Connect a tool disc to the shaft of a planetary gearbox. Heights are from the disc's upper face. The disc has a recess 50 mm in diameter and 4 mm deep, and eight 6.6 mm holes on a 94 mm circle. The 22 mm shaft comes down from a 30 mm shoulder at 52 mm and ends at 16 mm; it has a 6 mm key to DIN 6885 and an M8 thread in its end, for a screw and a 32 mm washer that must draw the hub up. A sensor target circles at 77.5 mm radius, and above 44 mm the hub runs inside an 80 mm bore. The gearbox can give 60 N m; the hanging load tilts the hub with 12 N m. 600 a year.

The disc runs only as true as the hub, so bore, spigot and flange face are turned in one chucking. I make it from C45 and blacken it.

The flange is 110 mm in diameter and 12 mm thick, enough for the eight tapped M6 holes and well inside the target's path. A 49.96 mm spigot, 3 mm long, centres the disc without reaching the recess's floor. The boss is 50 mm in diameter and runs up to the shaft's shoulder. It leaves 11 mm of steel behind the keyway.

The keyway is 2.8 mm deep and goes right through, so it can be broached. At 60 N m a 28 mm key presses on it with about 4,900 / 70 = 70 MPa.

From below, a 34 mm counterbore takes the washer. Its seat is 15 mm up, 1 mm short of the shaft's end, so the screw pulls the hub onto the shoulder and not the washer onto the shaft. A 1 mm chamfer at the top clears the shaft's fillet.

CAD program (FreeCAD, mm):

```python
"""Hub."""

from math import cos, radians, sin

import FreeCAD as App
import Part
from FreeCAD import Vector

DISC_T = 16
HUB_SCREW_R, HUB_SCREWS, HUB_SCREW_START = 47, 8, 15
SPIGOT_D = 50
SPIGOT_H = 3
SPIGOT_PLAY = 0.04
HUB_D, HUB_FLANGE, HUB_BOSS_D, HUB_FILLET, HUB_CHAMFER, BORE_CHAMFER = 110, 12, 50, 3, 0.5, 1
WASHER_ROOM_D = 34
SHAFT_D = 22
SHAFT_L = 48
SHOULDER_H = 12
KEY_W, KEYWAY_H = 6, 2.8  # DIN 6885
GEARBOX_Y = 80
HUB_L = GEARBOX_Y - SHOULDER_H - DISC_T
WASHER_SEAT = GEARBOX_Y - SHAFT_L - DISC_T - 1  # short of the shaft's end, so that the screw draws the hub onto the shoulder


def turned(point, angle):
    c, s = cos(radians(angle)), sin(radians(angle))
    return point[0] * c - point[1] * s, point[0] * s + point[1] * c


def ring(points, count, start=0):
    return [turned(point, start + 360 * k / count) for k in range(count) for point in points]


def circles(shape, radius, z):
    return [e for e in shape.Edges if isinstance(e.Curve, Part.Circle)
            and abs(e.Curve.Radius - radius) < 0.001 and abs(e.Curve.Center.z - z) < 0.001]


HUB_AT = ring([(HUB_SCREW_R, 0)], HUB_SCREWS, HUB_SCREW_START)

spigot_r = (SPIGOT_D - SPIGOT_PLAY) / 2
hub = Part.makeCylinder(HUB_D / 2, HUB_FLANGE)
hub = hub.fuse(Part.makeCylinder(HUB_BOSS_D / 2, HUB_L)).removeSplitter()
hub = hub.fuse(Part.makeCylinder(spigot_r, SPIGOT_H, Vector(0, 0, -SPIGOT_H))).removeSplitter()

rims = [(spigot_r, -SPIGOT_H), (HUB_D / 2, 0), (HUB_D / 2, HUB_FLANGE), (HUB_BOSS_D / 2, HUB_L)]
hub = hub.makeChamfer(HUB_CHAMFER, [e for radius, z in rims for e in circles(hub, radius, z)])
hub = hub.makeFillet(HUB_FILLET, circles(hub, HUB_BOSS_D / 2, HUB_FLANGE))

hub = hub.cut(Part.makeCylinder(SHAFT_D / 2, HUB_L + SPIGOT_H + 2, Vector(0, 0, -SPIGOT_H - 1)))
hub = hub.cut(Part.makeCone(SHAFT_D / 2, SHAFT_D / 2 + BORE_CHAMFER, BORE_CHAMFER,
                            Vector(0, 0, HUB_L - BORE_CHAMFER)))  # clears the shaft's fillet
for x, y in HUB_AT:
    hub = hub.cut(Part.makeCylinder(6 / 2, HUB_FLANGE + 2, Vector(x, y, -1)))
hub = hub.cut(Part.makeCylinder(WASHER_ROOM_D / 2, HUB_L, Vector(0, 0, WASHER_SEAT - HUB_L)))
hub = hub.cut(Part.makeBox(SHAFT_D / 2 + KEYWAY_H, KEY_W, HUB_L, Vector(0, -KEY_W / 2, 0)))

result = hub.removeSplitter()
Part.show(result)
```
